- Outer end of a robot arm; grippers are bolted to it and plugged in beside it.
- Datum: the last drive's output face. The tool face lies 29 mm ahead of it.
- Tool face to ISO 9409-1-31.5-4-M5: four M5 threads on a 31.5 mm circle, a 20 H7 recess and a 5 H7 pin hole.
- Rear: fits over a plate 50 mm across and 5 mm thick, which has four M3 threads on a 39 mm circle and a slot for a 2 mm pin on a 47 mm circle.
- It encloses a 41 mm circuit board whose screws reach 18.6 mm from the datum.
- A socket with an M8 x 0.5 thread stands out sideways, 10 mm from the datum.
- Load: 3 kg, 20 N m of twist; tools are changed often.
- 300 a year, indoors.

Frequent tool changes wear the M5 threads, and there is little depth for them. That settles 7075-T6, which is harder than common bar, turned and then drilled.

The part is a cup, 54 mm across and 29 mm long. A 50 mm bore, 5 mm deep, centres it on the plate behind. The room in front of that is 43 mm across and ends 19 mm from the datum, just clear of the board's screws.

This leaves a 10 mm end wall. The M5 threads are 6.5 mm deep and blind, so nothing falls on the board. The 20 mm recess is 4 mm deep, with 6 mm of metal behind it.

Four M3 x 25 screws go in from the tool face, their heads sunk 3.4 mm so that a gripper sits flat. They stand between the M5 holes. The side wall is 5.5 mm thick and takes the socket's thread, with a shallow spot face for its collar.

The part in CadQuery (millimetres):

```python
"""Tool flange."""

import cadquery as cq

FLANGE_D, FLANGE_LENGTH, SOCKET_AT = 54, 29, 10
HUB_D, HUB_THICK, HUB_SCREWS, FLANGE_ROOM, FLANGE_WALL = 50, 5, 39, 43, 10
FLANGE_PIN, FLANGE_PIN_CIRCLE = (2, 8, 4), 47
TOOL_CIRCLE, TOOL_RECESS, TOOL_PIN, TOOL_THREAD = 31.5, 20, 5, 6.5  # ISO 9409-1-31.5-4-M5
CLOSE_BOND = 0.02
PITCH = {5: 0.8}
CLEAR = {3: 3.4}
DRILL_POINT = 0.182  # height of a 140 degree point, times the diameter


def blind_hole(d, depth, drill, drill_depth):
    """A tapped or reamed hole with its drilled end; the face is at z = 0, the metal below."""
    return (
        cq.Workplane("XZ")
        .polyline([
            (0, 0.5), (d / 2, 0.5), (d / 2, -depth), (drill / 2, -depth),
            (drill / 2, -drill_depth), (0, -drill_depth - DRILL_POINT * drill),
        ])
        .close()
        .revolve(360, (0, 0), (0, 1))
    )


floor, recess = FLANGE_LENGTH - FLANGE_WALL, FLANGE_LENGTH - 4
flange = (
    cq.Workplane("XZ")
    .polyline([
        (HUB_D / 2 + 0.3, 0),
        (FLANGE_D / 2 - 0.4, 0),
        (FLANGE_D / 2, 0.4),
        (FLANGE_D / 2, FLANGE_LENGTH - 0.6),
        (FLANGE_D / 2 - 0.6, FLANGE_LENGTH),
        (TOOL_RECESS / 2 + 0.4, FLANGE_LENGTH),
        (TOOL_RECESS / 2, FLANGE_LENGTH - 0.4),
        (TOOL_RECESS / 2, recess),
        (0, recess),
        (0, floor),
        (FLANGE_ROOM / 2, floor),
        (FLANGE_ROOM / 2, HUB_THICK),
        (HUB_D / 2, HUB_THICK),
        (HUB_D / 2, 0.3),
    ])
    .close()
    .revolve(360, (0, 0), (0, 1))
)

# hub screws
flange = (
    flange.faces(">Z").workplane(origin=(0, 0, 0))
    .polarArray(HUB_SCREWS / 2, 22.5, 360, 4)
    .cboreHole(CLEAR[3], 6, 3.4, FLANGE_WALL)
)

# tool screws
thread = blind_hole(5, TOOL_THREAD, 5 - PITCH[5], TOOL_THREAD + 2 * PITCH[5]).val()
flange = flange.cut(
    cq.Workplane("XY", origin=(0, 0, FLANGE_LENGTH))
    .polarArray(TOOL_CIRCLE / 2, 45, 360, 4)
    .eachpoint(lambda place: thread.moved(place), True)
)

# tool pin
flange = flange.cut(
    blind_hole(TOOL_PIN, 5, TOOL_PIN - 0.2, 5.7).translate((TOOL_CIRCLE / 2, 0, FLANGE_LENGTH))
)

# hub pin, from below
flange = flange.cut(
    blind_hole(FLANGE_PIN[0] + CLOSE_BOND, FLANGE_PIN[2], FLANGE_PIN[0] - 0.1, FLANGE_PIN[2] + 0.7)
    .rotate((0, 0, 0), (1, 0, 0), 180)
    .translate((-FLANGE_PIN_CIRCLE / 2, 0, HUB_THICK))
)

# socket
socket_seat = cq.Workplane("YZ", origin=(FLANGE_D / 2 - 0.6, 0, SOCKET_AT))
flange = flange.cut(socket_seat.circle(10 / 2).extrude(0.6 + 0.5))
flange = flange.cut(socket_seat.circle(8 / 2).extrude(-((FLANGE_D - FLANGE_ROOM) / 2 + 0.4 - 0.6)))

result = flange
```
